A router's tool slide, about 2 kg with its tool, runs up and down on a pair of these guides. They stand between two plywood plates whose facing sides are 173 mm apart, and end in blind seats 7 mm deep that will be bored to suit. Linear ball bushings, in two saddles 50 mm apart, run on them; the saddles' bodies are only 28 mm thick.

Cutting at 20 N puts up to 54 N on the lower saddle. Sideways, one guide may have to take it alone, and should bend by less than 0.1 mm. Wood dust and damp air are usual. The yearly need is 400.

Ball bushings run on a hard surface, so this is bought hardened and ground shaft steel. Its skin is too hard for an ordinary saw, so an abrasive wheel cuts it to length. Only its ends are machined, and their chamfers are ground.

The bending limit sets the diameter. 54 N at the middle of a 173 mm span, F L³ / 48 E I, bends a 10 mm shaft by 0.06 mm. An 8 mm shaft would give 0.14 mm, which is too much. The 10 mm size takes a bushing of 19 mm outside, and that fits a saddle 28 mm thick.

The seats' floors are 173 + 2 x 7 = 187 mm apart. The shaft is 186 mm long, so 0.5 mm stays free at each end and the plates close on their own joints, not on the shaft. Both ends have a 0.5 mm chamfer, which starts them in a tight wooden seat and lets the bushings slide on without catching their balls. Bare steel can rust in damp air, so it needs a film of oil.

CAD program (build123d, mm):

```python
"""Z shaft."""

from build123d import *

PLY = 12
LEAD_IN = 0.5
SEAT_PLAY = 0.5  # behind each end of a shaft in a blind seat
CARRIAGE_HEIGHT = 197
Z_SHAFT_D = 10
Z_SEAT_DEPTH = 7
Z_SHAFT_LENGTH = CARRIAGE_HEIGHT - 2 * (PLY - Z_SEAT_DEPTH + SEAT_PLAY)
UP = (Align.CENTER, Align.CENTER, Align.MIN)
d = Z_SHAFT_D
length = Z_SHAFT_LENGTH

with BuildPart() as shaft:
    Cylinder(d / 2, length, align=UP)
    chamfer(shaft.edges().filter_by(GeomType.CIRCLE), LEAD_IN)

result = shaft.part
```
